The middle housing of an 850 W servo motor. It holds the wound stator, cools it and joins the two end castings. Datum: the motor's mounting face, z to the rear, on the shaft's axis.

- Front casting: joint at z 12, spigot 113.96 mm across and 4.5 long with an O-ring; four M6 screws at (59, 34) and each quarter turn, reaching 12.5 mm in.
- Rear casting: joint at z 68, spigot 119.96 across and 4.5 long with an O-ring; four M5 screws at (59, 32.5) and each quarter turn, reaching 13 mm in.
- Stator: steel, 119.18 across, z 26.5 to 62.5; winding ends within 108. A notch at its underside takes a 3 x 6 dowel that sets its angle.
- Torque 13.8 N m; 490 N from the rear bearing at z 83.
- Runs at up to 110 °C, stored at -20 °C.
- Sealed to IP67.
- Room: 130 mm square. On top, a connector block covers z 65 to 68 from 61.8 above the axis.
- 20,000 a year.

The frame must grip a steel core while hot, so aluminium's greater growth sets the fit. A bore of 119 leaves 0.18 mm of shrink, of which 0.18 - 90 x 0.00117 = 0.075 remains at 110 °C.

The barrel is 123 across, so its wall is 2 mm. Hoop stress is 71,000 x 0.18 / 119 = 107 MPa, under A380's 160. In cold storage the ribs' roots just pass that limit, which needs a test. Bending is small: 490 x 71 N mm on π x 60.5² x 2 gives 1.5 MPa.

Die casting suits the volume and forms eight outside ribs, four of which carry the threads. Grooves 9.5 and 12 deep thin them, which takes four slides. A 3 mm end wall joins the ribs at the rear, except on top, where the connector block needs the room.

A 2.5 mm shoulder at z 26.5 stops the stator. The rear register, 120 across and 5 deep, is bored after shrinking, because the fit swells that mouth. The dowel sits in a boss at z 55. Its hole runs through into the bore, so the dowel is set in sealant.

The part in CadQuery (millimetres):

```python
"""Frame."""

import math
import cadquery as cq

FLANGE = 130
FLANGE_T = 12
STOCK = 0.5  # on cast faces that are machined
LEAD = 0.6  # lead-in chamfers
SPIGOT_H = 4.5
PITCH = {2: 0.4, 2.5: 0.45, 3: 0.5, 4: 0.7, 5: 0.8, 6: 1}
DRILL_POINT = 140
SHIELD_SCREW = (59, 34)
FRAME_END, BARREL_R, END_WALL = 68, 61.5, 3
RIB_IN, RIB_OUT_FRONT, RIB_OUT_REAR = 24.5, 41, 38.5
GROOVES, RIB_GROOVE_W, GROOVE_START = (30, 35.4), 3, 19
GROOVE_DEPTHS, SHALLOW_GROOVE, RIB_ROOT = (9.5, 12), 1.5, 44
FRAME_BORE, FRONT_BORE = 119, 114  # the stator's seat, 0.18 smaller than the stator, and the front casting's register
REAR_BORE = 120  # the bracket's register, bored once the stator has swelled the frame
SHIELD_THREAD, BRACKET_THREAD, FRONT_CORE, REAR_CORE = 14, 14.3, (52.7, 33.8), (53, 35)
PIN_D, PIN_L, PIN_FIT, PIN_Z, PIN_BOSS_H = 3, 6, 0.02, 55, 64  # a dowel through the underside clocks the stator
BRACKET_SCREW = (59, 32.5)
SHEET = 0.5
SHEETS = 72
STACK = SHEET * SHEETS  # built to this height within 0.25, by a sheet more or less
STACK_ROOM = 1  # between the stack and the bracket's spigot
STACK_Z = FRAME_END - SPIGOT_H - STACK_ROOM - STACK  # on the frame's shoulder


def turned_by(point, angle):
    """A point of the x-y plane, turned about the axis."""
    c, s = math.cos(math.radians(angle)), math.sin(math.radians(angle))
    return point[0] * c - point[1] * s, point[0] * s + point[1] * c


def around(point, count, start=0):
    return [turned_by(point, start + 360 * k / count) for k in range(count)]


def turned(corners):
    """A solid of revolution about the z axis, from a half section through corners (r, z)."""
    return cq.Workplane("XZ").polyline(corners).close().revolve(360, (0, 0, 0), (0, 1, 0))


def seat(d, mouth, floor, lead):
    """The profile of a bore with a lead-in."""
    return [(d / 2 + 0.6 * lead, mouth), (d / 2, mouth + math.copysign(lead, floor - mouth)), (d / 2, floor)]


def drill_depth(size, thread):
    return thread + 2 * PITCH[size]


def tapped(size, thread):
    """A blind tapped hole that runs from the origin toward -z, to subtract."""
    r, depth = (size - PITCH[size]) / 2, drill_depth(size, thread)
    tip = depth + r / math.tan(math.radians(DRILL_POINT / 2))
    return turned([(0, 1), (size / 2, 1), (size / 2, -thread), (r, -thread), (r, -depth), (0, -tip)])


def recess(y, start, end, width, radius, depth, taper):
    """A drafted pocket into the +x side, from z = start to z = end, to subtract."""
    plane = cq.Plane(origin=(FLANGE / 2, y, (start + end) / 2), xDir=(0, -1, 0), normal=(-1, 0, 0))
    shape = cq.Sketch().rect(width, end - start).vertices().fillet(radius)
    return cq.Workplane(plane).placeSketch(shape).extrude(depth, taper=taper)


def cast_frame():
    front, back, side, root = FLANGE_T - STOCK, FRAME_END + STOCK, FLANGE / 2, RIB_ROOT
    lean = (side - root) * math.tan(math.radians(2))

    # one of the four sides: two ribs, and the end wall between them
    ends = [
        cq.Wire.makePolygon(
            [cq.Vector(root, -w - lean, z), cq.Vector(side, -w, z), cq.Vector(side, w, z), cq.Vector(root, w + lean, z)],
            close=True,
        )
        for z, w in ((front, RIB_OUT_FRONT), (back, RIB_OUT_REAR))
    ]
    flank = cq.Workplane(obj=cq.Solid.makeLoft(ends, True))
    flank = (
        flank.edges()
        .filter(lambda e: e.Center().x > side - 0.1 and abs(e.Center().y) > RIB_IN)
        .fillet(0.8)
    )
    flank = flank.cut(recess(0, -END_WALL, FRAME_END - END_WALL, 2 * RIB_IN, 4, side - root + 1, 3))
    # two grooves a rib; in the rib with the screws they are deep between the threads, to thin the casting
    for offset, deep in zip(GROOVES, GROOVE_DEPTHS):
        for y, start, end, depth, w in (
            (-offset, GROOVE_START, FRAME_END - END_WALL, deep, RIB_GROOVE_W),
            (offset, GROOVE_START, FRAME_END - 6, SHALLOW_GROOVE, RIB_GROOVE_W + 0.3),
            (offset, FLANGE_T + SHIELD_THREAD + 3.5, FRAME_END - BRACKET_THREAD - 4, deep, RIB_GROOVE_W),
        ):
            flank = flank.cut(recess(y, start, end, w, 1.2, depth, 2.5))

    # the top has no end wall, since the connector block reaches over it
    top = flank.cut(
        recess(0, FRAME_END - 4 * END_WALL, FRAME_END + 4 * END_WALL, 2 * RIB_IN, 4, side - root + 1, 3)
    )
    flanks = top.rotate((0, 0, 0), (0, 0, 1), 90)
    for angle in (0, 180, 270):
        flanks.add(flank.rotate((0, 0, 0), (0, 0, 1), angle))

    body = (
        cq.Workplane("XY", origin=(0, 0, front))
        .circle(BARREL_R)
        .extrude(back - front)
        .rotate((0, 0, 0), (0, 0, 1), 45)
        .union(flanks)
    )

    # blends where the ribs and end walls meet the barrel
    def meets_barrel(edge):
        p = edge.positionAt(0.5)
        return (
            abs(math.hypot(p.x, p.y) - BARREL_R) < 0.01
            and front + 1 < p.z < back - 1
            and min(abs(p.x), abs(p.y)) < RIB_OUT_FRONT + lean
        )

    body = body.edges().filter(meets_barrel).fillet(1)

    # the dowel's boss
    boss = cq.Solid.makeCone(4, 3.5, 5, cq.Vector(0, 5 - PIN_BOSS_H, PIN_Z), cq.Vector(0, -1, 0))
    body = body.union(cq.Workplane(obj=boss))

    # a cored pin beside each thread thins the rib
    for x, y in around(FRONT_CORE, 4):
        body = body.cut(
            cq.Workplane(obj=cq.Solid.makeCone(2.2, 1.6, SHIELD_THREAD + 1, cq.Vector(x, y, front), cq.Vector(0, 0, 1)))
        )
    for x, y in around(REAR_CORE, 4):
        body = body.cut(
            cq.Workplane(obj=cq.Solid.makeCone(1.85, 1.35, BRACKET_THREAD + 1, cq.Vector(x, y, back), cq.Vector(0, 0, -1)))
        )
    return body


# the end faces
frame = cast_frame().intersect(
    cq.Workplane("XY", origin=(0, 0, FLANGE_T)).rect(2 * FLANGE, 2 * FLANGE).extrude(FRAME_END - FLANGE_T)
)

# the front register, the stator's seat and the rear register
register_floor = FRAME_END - SPIGOT_H - STACK_ROOM / 2
frame = frame.cut(
    turned(
        [
            (0, FLANGE_T),
            *seat(FRONT_BORE, FLANGE_T, STACK_Z, 1),
            (FRAME_BORE / 2, STACK_Z),
            (FRAME_BORE / 2, register_floor),
            *reversed(seat(REAR_BORE, FRAME_END, register_floor, 1)),
            (0, FRAME_END),
        ]
    )
)

shield_hole = tapped(6, SHIELD_THREAD).rotate((0, 0, 0), (1, 0, 0), 180)
for x, y in around(SHIELD_SCREW, 4):
    frame = frame.cut(shield_hole.translate((x, y, FLANGE_T)))
bracket_hole = tapped(5, BRACKET_THREAD)
for x, y in around(BRACKET_SCREW, 4):
    frame = frame.cut(bracket_hole.translate((x, y, FRAME_END)))

underside = cq.Plane(origin=(0, -PIN_BOSS_H, PIN_Z), xDir=(1, 0, 0), normal=(0, -1, 0))
result = frame.copyWorkplane(cq.Workplane(underside)).cskHole(PIN_D - PIN_FIT, PIN_D + LEAD, 90, PIN_L)
```
